Design the holder for a depth camera that looks from a robot's chest onto the bench, 50 degrees below level. The camera measures 90 x 25 x 25 mm, weighs 72 g and has two M3 threads 45 mm apart in its back; the holder stands on the flat top of an aluminium block, where two M3 threads lie 9 mm behind the front edge and 20 mm apart, between two upright plates that are 46 mm apart and end 2 mm behind that edge. It sees only the camera's weight and the robot's shaking, indoors, and 150 are needed a year.

A camera looking 50 degrees down has its back 40 degrees from level, so one 40 degree bend joins the two mountings. I cut the part by laser from 2 mm 5052-H32 and fold it at an inside radius of 2 mm.

The foot is 40 mm wide, to pass between the upright plates, and 17 mm long, with the bend starting at the block's front edge. Its holes stand 9 mm from the bend, clear of the distorted metal.

Ahead of the plates the sheet can widen. The camera's leg grows to 92 mm, with 10 mm corners, and so backs the camera over its whole length. The camera's screws pass through it 12.5 mm from the bend, near the middle of the leg, and are put in from behind before the bracket goes onto the block. At 72 g strength decides nothing; 2 mm is for stiffness, so that the picture stays steady.

The part in CadQuery (millimetres):

```python
"""Camera bracket. The origin lies midway between the robot's shoulders, with the front toward -y and z up: the block's top is at z = -62 and its front edge at y = -42."""

import math
import cadquery as cq

SHOULDER_Z = 728
CLEARANCE = {3: 3.4}
COLUMN_TOP = 648
CAP_Z, CAP_T, CAP_L = COLUMN_TOP - SHOULDER_Z, 18, 84  # the aluminium block: its underside, thickness, and length from front to back
CAMERA_W, CAMERA_H, CAMERA_TILT, CAMERA_PITCH = 90, 25, 50, 45  # depth camera D435: two M3 at 45
CAMERA_SHEET = 2

BRACKET_FLATS, BRACKET_W, BRACKET_BEND, BRACKET_START = (17, 26), 40, 90 - CAMERA_TILT, 2

# The flat legs of a strip bent at an inside radius of t: x along it, the metal from z = 0 to t.
t = CAMERA_SHEET
sin, cos = math.sin(math.radians(BRACKET_BEND)), math.cos(math.radians(BRACKET_BEND))
back, top = -CAP_L / 2 + BRACKET_FLATS[0], CAP_Z + CAP_T
bend_x, bend_z = BRACKET_FLATS[0] + 2 * t * sin, 2 * t * (1 - cos)
BRACKET_LEGS = [
    cq.Plane(origin=(0, back, top), xDir=(0, -1, 0), normal=(0, 0, 1)),
    cq.Plane(origin=(0, back - bend_x, top + bend_z), xDir=(0, -cos, sin), normal=(0, sin, cos)),
]

BRACKET_SCREWS = [(8, -10), (8, 10)]
CHEST_CAMERA_SCREWS = [(CAMERA_H / 2, -CAMERA_PITCH / 2), (CAMERA_H / 2, CAMERA_PITCH / 2)]


def clear(plane, points):
    """Clearance holes for these screws."""
    return cq.Workplane(plane).pushPoints(points).circle(CLEARANCE[3] / 2).extrude(CAMERA_SHEET)


# A bent strip of one width.
strip = (
    cq.Workplane(cq.Plane(origin=(0, back, top), xDir=(0, -1, 0), normal=(-1, 0, 0)))
    .lineTo(BRACKET_FLATS[0], 0)
    .tangentArcPoint((bend_x, bend_z), relative=False)
    .polarLine(BRACKET_FLATS[1], BRACKET_BEND)
    .polarLine(t, BRACKET_BEND + 90)
    .polarLine(BRACKET_FLATS[1], BRACKET_BEND + 180)
    .tangentArcPoint((BRACKET_FLATS[0], t), relative=False)
    .lineTo(0, t)
    .close()
    .extrude(BRACKET_W / 2, both=True)
)

# The part of the chest camera's bracket that lies behind the camera.
bracket_face = (
    cq.Workplane(BRACKET_LEGS[1])
    .center((BRACKET_START + BRACKET_FLATS[1]) / 2, 0)
    .placeSketch(cq.Sketch().rect(BRACKET_FLATS[1] - BRACKET_START, CAMERA_W + 2).vertices().fillet(10))
    .extrude(CAMERA_SHEET)
)

result = (
    strip.union(bracket_face)
    .cut(clear(BRACKET_LEGS[0], BRACKET_SCREWS))
    .cut(clear(BRACKET_LEGS[1], CHEST_CAMERA_SCREWS))
)
```
